- Job: a grip across the back of a 69 kg tracked robot, by which one person lifts its rear end or drags it backwards.
- It mates with two upright 30 × 30 mm slotted rails, 190 mm apart between centres. Their rear faces lie in one plane, 30 mm behind the hull's wall.
- Each rail has an 8 mm slot along its middle, with an M6 slot nut at the handle's height.
- Load: 700 N at the middle, backward or upward.
- A gloved hand must get round it.
- Outdoors, in rain and mud; it gets knocked against door frames.
- 60 a year.

The grip is one bar, 11 × 20 mm, between two feet of 30 × 20 mm that match the rails' faces. The opening is 160 mm long, the free width between the rails. It is 17 mm deep, and with the 30 mm behind the rails' faces a glove has 47 mm.

Dragging bends the bar the weak way. Only the screws hold the feet to the rails, so the span is the 190 mm between them. Taken as simply supported, 700 N × 190/4 = 33 N m on a section modulus of 370 mm³ gives 90 MPa, well within 6061-T6.

It is milled from bar in one piece, so there is no weld to soften the metal. The outer corners are rounded to 6 mm. The bar's four long edges are rounded to 3 mm, as square ones would dig into the hand under 700 N. Square edges would give 403 mm³ and 82 MPa, so the rounding costs only 8 MPa. It runs on along the feet's sides to the rails. One M6 screw goes through each foot. Its head is sunk 20 mm, so nothing stands out to catch a hand, and 8 mm of metal is left under it.

The model, in build123d:

```python
"""Handle."""

from functools import cache
from build123d import *

CLEAR = {3: 3.4, 4: 4.5, 5: 5.5, 6: 6.6, 8: 9}
HEAD = {3: 5.5, 4: 7, 5: 8.5, 6: 10}  # ISO 4762
EAST = (1, 0, 0)
HANGING = (Align.CENTER, Align.CENTER, Align.MAX)
RAIL = 30
RAIL_Y = 95
HANDLE = (28, 220, 20)


def facing(point, way):
    return Location(Plane(origin=point, z_dir=way))


def drill(points, way, d, depth):
    """Holes that start at the points, on a face that looks along way."""
    with Locations(*[facing(p, way) for p in points]):
        Cylinder(d / 2, depth, align=HANGING, mode=Mode.SUBTRACT)


def counterbore(points, way, m, sunk, depth):
    drill(points, way, CLEAR[m], depth)
    drill(points, way, HEAD[m] + 1, sunk)


@cache
def make_handle():
    deep, long, high = HANDLE
    with BuildPart() as handle:
        with BuildSketch(Plane.XY.offset(-high / 2)) as outline:
            Rectangle(deep, long, align=(Align.MIN, Align.CENTER))
            fillet(outline.vertices().group_by(Axis.X)[-1], 6)
            RectangleRounded(deep + 6, long - 2 * RAIL, 7, mode=Mode.SUBTRACT)
        extrude(amount=high)
        fillet([e for e in handle.edges().filter_by(Axis.Y) if e.length > long / 2], 3)  # the grip's long edges, for the hand; it runs on round the bends
        counterbore([(deep, side * RAIL_Y, 0) for side in (1, -1)], EAST, 6, deep - 8, deep)
    return handle.part


result = make_handle()
```
